- Houses the controller of an exoskeleton in a chest pouch, 85 × 183 × 42 mm inside.
- Datum: middle of the back face; x to the wearer's left, y up, z forward.
- Board: 68 × 86 × 1.6 mm, centred at (0, 17), with screws at x ±30 and y −22 and 56. It needs 20 mm above it.
- Vest panel behind: M4 bolts at (−20, −55) and (22, 30), whose ends stand 10 mm forward of the back face.
- Leg, battery and air cables: 6 mm, with plugs already fitted, in grommets for 9 mm holes, at x ±9, z 22, in both ends.
- Left side: a snap-in switch, cut-out 12.9 × 19.2 mm, at y −58, z 19; a 3 mm cable in a grommet for a 5.5 mm hole, at y −74, z 9.
- A 2.5 mm lid closes the front. Over each 6 mm cable it has a tongue, 8.4 mm wide and in line with the end wall, that presses on the grommet; two ribs, 2 mm deep, locate it inside the long sides.
- Five a year.

Posts, notches and side openings in a box made five times a year suit powder printing in PA12, which needs no mould and no supports.

The box is 76 × 178 × 35 mm with 2 mm walls. That leaves 72 mm inside for the 68 mm board, and space in the pouch for a lid.

The board stands on four 7 mm posts, 13 mm up, so it clears the bolt ends by 3 mm. Above it 20 mm remain.

The 6 mm cables come with their plugs on, which wouldn't pass a 9 mm hole. Each end therefore has two notches, open to the front, into which cable and grommet drop together. The lid's tongues close the 8.5 mm that stay open above each grommet, and hold it down. The thin cable is wired in place and gets a plain hole.

Four 8 mm posts in the corners take the lid's screws. All eight posts have 2.3 mm bores, 10 mm deep, for 2.9 mm tapping screws, so no inserts are needed.

The model, in FreeCAD:

```python
"""Control box."""

import FreeCAD as App
import Part
from FreeCAD import Vector

CLEAR = {3: 3.4, 4: 4.5, 5: 5.5, 6: 6.6}
CHEST_HOLE = 9
BOX = (76, 178, 35)
BOX_WALL = 2
BOX_R = 5
LID_SCREWS = [(x * (BOX[0] / 2 - BOX_R), y * (BOX[1] / 2 - BOX_R)) for x in (-1, 1) for y in (-1, 1)]
BOARD, BOARD_Y, BOARD_Z = (68, 86, 1.6), 17, 13
BOARD_SCREWS = [(x * (BOARD[0] / 2 - 4), y * (BOARD[1] / 2 - 4)) for x in (-1, 1) for y in (-1, 1)]
BOX_BOLTS = [(-20, -55), (22, 30)]
GROMMET_D = 9
GROMMET_Z, STOP_Y, STOP_CABLE_Z, SWITCH_Y, PANEL_Z = 22, -74, 9, -58, 19  # height of the 6 mm cables; place of the 3 mm cable's hole; place of the switch


def rounded_box(width, height, depth, radius, z=0):
    block = Part.makeBox(width, height, depth, Vector(-width / 2, -height / 2, z))
    upright = [e for e in block.Edges if e.BoundBox.ZLength > depth / 2]
    return block.makeFillet(radius, upright)


def cylinders(diameter, places, z, length):
    return [Part.makeCylinder(diameter / 2, length, Vector(x, y, z)) for x, y in places]


def notch(x):
    r = GROMMET_D / 2
    y, top = -height, depth + r
    left, right = Vector(x - r, y, GROMMET_Z), Vector(x + r, y, GROMMET_Z)
    top_left, top_right = Vector(x - r, y, top), Vector(x + r, y, top)
    wire = Part.Wire([
        Part.Arc(left, Vector(x, y, GROMMET_Z - r), right).toShape(),
        Part.LineSegment(right, top_right).toShape(),
        Part.LineSegment(top_right, top_left).toShape(),
        Part.LineSegment(top_left, left).toShape(),
    ])
    return Part.Face(wire).extrude(Vector(0, 2 * height, 0))


width, height, depth = BOX
side = width / 2
box = rounded_box(width, height, depth, BOX_R)
box = box.cut(rounded_box(width - 2 * BOX_WALL, height - 2 * BOX_WALL, depth, BOX_R - BOX_WALL, BOX_WALL))

board_posts = [(x, BOARD_Y + y) for x, y in BOARD_SCREWS]
posts = cylinders(8, LID_SCREWS, 0, depth) + cylinders(7, board_posts, 0, BOARD_Z)
box = box.multiFuse(posts).removeSplitter()

cuts = cylinders(2.3, LID_SCREWS, depth - 10, 10)
cuts += cylinders(2.3, board_posts, BOARD_Z - 10, 10)
cuts += cylinders(CLEAR[4], BOX_BOLTS, 0, BOX_WALL)
# notches, into which the cables drop with their grommets and plugs
cuts += [notch(-CHEST_HOLE), notch(CHEST_HOLE)]
cuts.append(Part.makeCylinder(CLEAR[5] / 2, BOX_WALL, Vector(side - BOX_WALL, STOP_Y, STOP_CABLE_Z), Vector(1, 0, 0)))
# snap-in rocker switch
cuts.append(Part.makeBox(BOX_WALL, 12.9, 19.2, Vector(side - BOX_WALL, SWITCH_Y - 12.9 / 2, PANEL_Z - 19.2 / 2)))
for tool in cuts:
    box = box.cut(tool)

result = box.removeSplitter()
Part.show(result)
```
